A reception robot needs a level seat for its lidar, its gyroscope and the plastic floor of the lidar's slot, together well under 1 kg, while it drives over 10 mm sills at 1 m/s. Take the lidar's vertical axis and the seat's top as datum: two upright steel beams, inner faces 98 mm to each side, run forward and end 8 mm behind the axis; the lidar has four M3 holes, 30 mm apart fore and aft and 72 mm across; the gyroscope has two M3 holes 44 mm apart, 111 mm behind the axis; and four M4 pillars for the slot's floor stand 6 and 56 mm behind the axis, 84 mm to each side. The yearly need is 200.

Everything here bolts down from above, so a plain plate between the beams does the job. It is laser-cut from 5 mm S235, 158 x 196 mm, and welded to both beams.

The thickness comes from the threads. With M3 and M4 tapped directly into the plate, 5 mm gives ten turns and seven turns, and no nut has to be held from below.

The plate starts 136 mm behind the lidar's axis, which leaves 25 mm behind the gyroscope's holes. It ends 22 mm ahead of the axis, 7 mm past the lidar's front holes. That puts the last 30 mm beyond the beams' ends as a free lip, which carries only part of a load that is under 1 kg in all.

One plate for lidar and gyroscope also keeps the two sensors in a fixed relation. All ten holes come from the same flat pattern, so nothing needs to be aligned at assembly.

The model, in build123d:

```python
"""Lidar shelf.

X forward, Y left, Z up; the lidar's axis stands at x = 316, y = 0. The plate's underside is z = 0, so the seat's top is z = 5."""

from build123d import *

WEB_Y = 98
SHELF_T = 5
SHELF_REAR = 180
SHELF_FRONT = 338
LIDAR_X = 316
LIDAR_PITCH = (30, 72)
GYRO_X, GYRO_PITCH = 205, 44
SCOOP_POSTS = [(x, y) for x in (260, 310) for y in (-84, 84)]
SIDES = (1, -1)  # left, right


def grid(pitch, x=0, y=0):
    """The four corners of a hole pattern."""
    return [(x + i * pitch[0] / 2, y + j * pitch[1] / 2) for i in (-1, 1) for j in (-1, 1)]


def span(x0, x1, y0, y1, r=0):
    """A rectangle by its edges."""
    with BuildSketch(mode=Mode.PRIVATE) as s:
        with Locations(((x0 + x1) / 2, (y0 + y1) / 2)):
            RectangleRounded(abs(x1 - x0), abs(y1 - y0), r) if r else Rectangle(abs(x1 - x0), abs(y1 - y0))
    return s.sketch


LIDAR_HOLES = grid(LIDAR_PITCH, LIDAR_X)
GYRO_HOLES = [(GYRO_X, s * GYRO_PITCH / 2) for s in SIDES]

with BuildPart() as p:
    with BuildSketch():
        add(span(SHELF_REAR, SHELF_FRONT, -WEB_Y, WEB_Y, 3))
    extrude(amount=SHELF_T)
    with Locations(*LIDAR_HOLES, *GYRO_HOLES):
        Hole(3 / 2)
    with Locations(*SCOOP_POSTS):
        Hole(4 / 2)

result = p.part
```
